Hold an M12 speed sensor, 36 mm of it threaded, in front of a rotating 50 mm magnet ring inside a cart's steel chassis. Taking the chassis floor as datum, both the sensor's axis and the ring's centre are 69 mm up; the sensor points straight at the ring and needs a 2 mm gap that can be set on assembly. There are 100 mm of free floor in front of the ring's surface and 25 mm to each side of the sensor's axis, the cable may be tugged with 20 N, the chassis is damp, and 200 are needed a year.

An angle of 3 mm S235 does the job with one bend. It is laser-cut, tumbled, welded to the floor by its 30 mm foot and painted with the chassis.

The upright is 84 mm tall and 30 mm wide, with a 12.3 mm hole 69 mm up. The sensor is clamped there between two nuts, and turning them sets the gap. The width leaves almost 9 mm of metal on each side of the hole.

Thickness follows from the tug on the cable. With 20 N at 69 mm the upright bends by 20 x 69³ / (3 x 210,000 x 67.5) = 0.15 mm, which is small against a 2 mm gap. The top corners are rounded to 5 mm.

The part in CadQuery (millimetres):

```python
"""Sensor bracket."""

import cadquery as cq

PLATE = 3
AXLE_Z = 150
FLOOR = 78

height = AXLE_Z - FLOOR - PLATE

part = (
    cq.Workplane("YZ")
    .moveTo(-30, 0)
    .lineTo(-2 * PLATE, 0)
    .tangentArcPoint((0, 2 * PLATE), relative=False)
    .lineTo(0, height + 15)
    .lineTo(-PLATE, height + 15)
    .lineTo(-PLATE, 2 * PLATE)
    .tangentArcPoint((-2 * PLATE, PLATE), relative=False)
    .lineTo(-30, PLATE)
    .close()
    .extrude(15, both=True)
    .edges("|Y and >Z")
    .fillet(5)
)

result = part.cut(
    cq.Workplane("XZ", origin=(0, 0, height)).circle(12.3 / 2).extrude(PLATE)
)
```
